At the end of a drone's arm a motor pod is closed from above by this lid, which must also cool the motor's speed controller, a disc 56 mm across with a 22 mm wide tail back to x = -39, potted under it from z = 0.6 to 4.5. The datum is where the motor's axis crosses the axis of the 30 mm arm tube, x outward; the housing below ends at z = 0, is 72 mm across at the motor, 46 wide along the tube and reaches from x = -93 to 47, and offers M3 threads at x = 26 and -32.5, y = ±20. Lid and housing together grip the tube from x = -93 to -47 against 118 N of thrust at the datum, by M3 screws from below at x = -88.5 and -79.5, y = ±19.5, and a light 25 wide and 13 high fills the nose from x = 37, with a tongue 10.6 wide that reaches back under the lid's roof to x = 33; 1,800 a year, rinsed with bleach, in the air drawn down by the propeller.

Heat picks the material: 6061-T6 carries it from the controller to the fins, and no tool has to be paid for when the lid is milled. Bleach pits bare aluminium, so the lid is anodised; bleach is alkaline and slowly eats that layer too, so it has to be washed off with water after work. The controller lies against a roof that is only 1.5 mm thick under the fin gaps. The gaps are 3 mm wide at 4.5 mm pitch, cut in from both sides, and leave fins 1.5 mm thick and 8 mm high along a 6 mm spine.

One lid has two jobs that conflict, closing the room and pinching the tube. So it lies flat on the housing round the room, while its tail stands 0.5 mm off from x = -93 to -50. The four screws from below can then close on the tube. They thread into the lid on both sides of the hump that rises over the tube.

Notches 8 mm wide in the fins let the other four screw heads down to the roof. Room and outline are cut from below, fins from above, and the tube's seat from the end.

The model, in CadQuery:

```python
"""Pod lid. It is screwed down all round the room, on non-setting sealant. Only its tail stands off the housing, so that the clamp screws pinch the tube."""

from math import copysign
import cadquery as cq

TUBE_D = 30
CUTTER_R = 4.2
POD_D = 72
POD_BACK = -93
POD_HALF = 23
POD_NOSE = 47
TROUGH_END = -47
TROUGH_WALL = 2
CLAMP_GAP = 0.5
POD_ROOM_D = 68
POD_ROOM_HALF = 20
LID_ROOF = 4.5
POD_CLAMPS = [(x, s * 19.5) for x in (-88.5, -79.5) for s in (1, -1)]
SCREW_BOSS = 6.5
LID_TOP, LID_EDGE, FIN_ROOT, FIN_PITCH, FIN_GAP, FIN_FIRST, FIN_COUNT, SPINE_HALF = 14, 3, 6, 4.5, 3, -73, 24, 3
LID_BOSS, LID_BOSS_X, LID_BOSS_TOP = (7, 15), -14, 18
LID_SCREWS, LID_SEAT, LID_LAND = [(FIN_FIRST + k * FIN_PITCH, s * 20) for k in (22, 9) for s in (1, -1)], 8, -50  # each in a notch of the fins, this wide
TAIL_FIN_TOP, TAIL_FIN_ROOT = 11, 3.5
LIGHT_HALF = 12.5
LIGHT_BACK = 37
HUMP_END = -45
TONGUE_HALF = 5.5
CLEAR = {3: 3.4, 4: 4.5, 5: 5.5, 6: 6.6}


def mirrored(points):
    """An outline that is symmetric about its first axis, from one half."""
    return [*points, *((x, -y) for x, y in reversed(points))]


def block(x0, x1, y0, y1, z0, z1):
    return cq.Workplane(origin=(x0, y0, z0)).box(x1 - x0, y1 - y0, z1 - z0, centered=False)


def upright_edges(body, x0, x1):
    """The vertical edges of a body between two stations along the pod."""
    return body.edges("|Z").edges(cq.selectors.BoxSelector((x0, -POD_D, -POD_D), (x1, POD_D, POD_D)))


def pod_plan(back=POD_BACK):
    nose = (
        cq.Workplane()
        .polyline(mirrored([(0, POD_HALF + 4), (POD_NOSE - 4, POD_HALF - 1), (POD_NOSE, LIGHT_HALF - 4)]))
        .close()
        .extrude(LID_TOP)
    )
    nose = upright_edges(nose, POD_NOSE - 5, POD_NOSE - 3).fillet(5)
    nose = nose.edges("|Z").edges(">X").fillet(20)
    plan = (
        cq.Workplane()
        .circle(POD_D / 2)
        .extrude(LID_TOP)
        .union(block(back, 0, -POD_HALF, POD_HALF, 0, LID_TOP))
        .union(nose)
    )
    plan = upright_edges(plan, -POD_D / 2, -1).fillet(14)
    return upright_edges(plan, 20, 32).fillet(7)


def pod_room(back):
    """The controller's room, and the way from the tube to it, round the bosses of the lid's screws."""
    x, neck = LID_SCREWS[-1][0], POD_ROOM_HALF - SCREW_BOSS / 2
    way = (
        cq.Workplane()
        .polyline(mirrored([(back, POD_ROOM_HALF), (x - 6, POD_ROOM_HALF), (x - 2, neck), (0, neck)]))
        .close()
        .extrude(LID_ROOF)
    )
    way = upright_edges(way, back - 1, x - 5).fillet(CUTTER_R)
    bosses = cq.Workplane().pushPoints(LID_SCREWS[:2]).circle(SCREW_BOSS / 2).extrude(LID_ROOF)
    return (
        cq.Workplane()
        .circle(POD_ROOM_D / 2)
        .extrude(LID_ROOF)
        .cut(bosses)
        .edges("|Z")
        .filter(lambda e: abs(e.Center().y) > 1)
        .fillet(CUTTER_R)
        .union(way)
    )


def fin_gaps(root):
    """The gaps of one depth as (x, y where it ends): each runs in from the side, up to the spine or the tube's hump."""
    gaps = [x for k in range(FIN_COUNT) if ((x := FIN_FIRST + k * FIN_PITCH) < LID_LAND) == (root == TAIL_FIN_ROOT)]
    return [(x, TUBE_D / 2 + 1.5 if x < HUMP_END + 2 else LID_BOSS[1] / 2 + 1 if abs(x - LID_BOSS_X) < 6 else SPINE_HALF) for x in gaps]


part = pod_plan(POD_BACK - 20).faces(">Z").edges().fillet(LID_EDGE)
part = part.cut(block(POD_BACK, HUMP_END, -POD_D, POD_D, TAIL_FIN_TOP, LID_TOP))

hump = (
    cq.Workplane("YZ", origin=(POD_BACK, 0, 0))
    .circle(TUBE_D / 2 + TROUGH_WALL)
    .extrude(HUMP_END - POD_BACK)
    .union(block(POD_BACK, HUMP_END, -POD_HALF, POD_HALF, -TAIL_FIN_TOP, TAIL_FIN_TOP))
    .edges("|X")
    .filter(lambda e: abs(e.Center().y) < TUBE_D / 2 and e.Center().z > 1)
    .fillet(5.2)
)
part = (
    part.union(hump)
    .cut(block(POD_BACK - 30, POD_BACK, -POD_D, POD_D, 0, POD_D))
    .cut(block(POD_BACK, POD_D, -POD_D, POD_D, -POD_D, 0))
    .cut(block(POD_BACK, LID_LAND, -POD_D, POD_D, 0, CLAMP_GAP))
)

boss = (
    cq.Workplane(origin=(LID_BOSS_X, 0, LID_TOP))
    .slot2D(LID_BOSS[1], LID_BOSS[0], 90)
    .extrude(LID_BOSS_TOP - LID_TOP)
)
part = part.union(boss)

for root in (FIN_ROOT, TAIL_FIN_ROOT):
    gaps = (
        cq.Workplane(origin=(0, 0, root))
        .pushPoints([(x, s * (y + 30)) for x, y in fin_gaps(root) for s in (1, -1)])
        .slot2D(60, FIN_GAP, 90)
        .extrude(LID_TOP - root)
    )
    part = part.cut(gaps)

seats = (
    cq.Workplane(origin=(0, 0, FIN_ROOT))
    .pushPoints([(x, y + copysign(10, y)) for x, y in LID_SCREWS])
    .slot2D(20 + LID_SEAT, LID_SEAT, 90)
    .extrude(LID_TOP - FIN_ROOT)
)
tube = cq.Workplane("YZ", origin=(POD_BACK, 0, 0)).circle(TUBE_D / 2).extrude(TROUGH_END - POD_BACK)
light = block(LIGHT_BACK, POD_NOSE + 10, -LIGHT_HALF, LIGHT_HALF, 0, LID_TOP).edges("|Z").fillet(2.7)
screws = cq.Workplane().pushPoints(LID_SCREWS).circle(CLEAR[3] / 2).extrude(FIN_ROOT)
clamps = (
    cq.Workplane(origin=(0, 0, CLAMP_GAP))
    .pushPoints(POD_CLAMPS)
    .circle(3 / 2)
    .extrude(LID_TOP - CLAMP_GAP)
)
part = (
    part.cut(seats)
    .cut(tube)
    .cut(pod_room(TROUGH_END))
    .cut(block(0, POD_NOSE, -TONGUE_HALF, TONGUE_HALF, 0, LID_ROOF))
    .cut(light)
    .cut(screws)
    .cut(clamps)
)

result = part
```
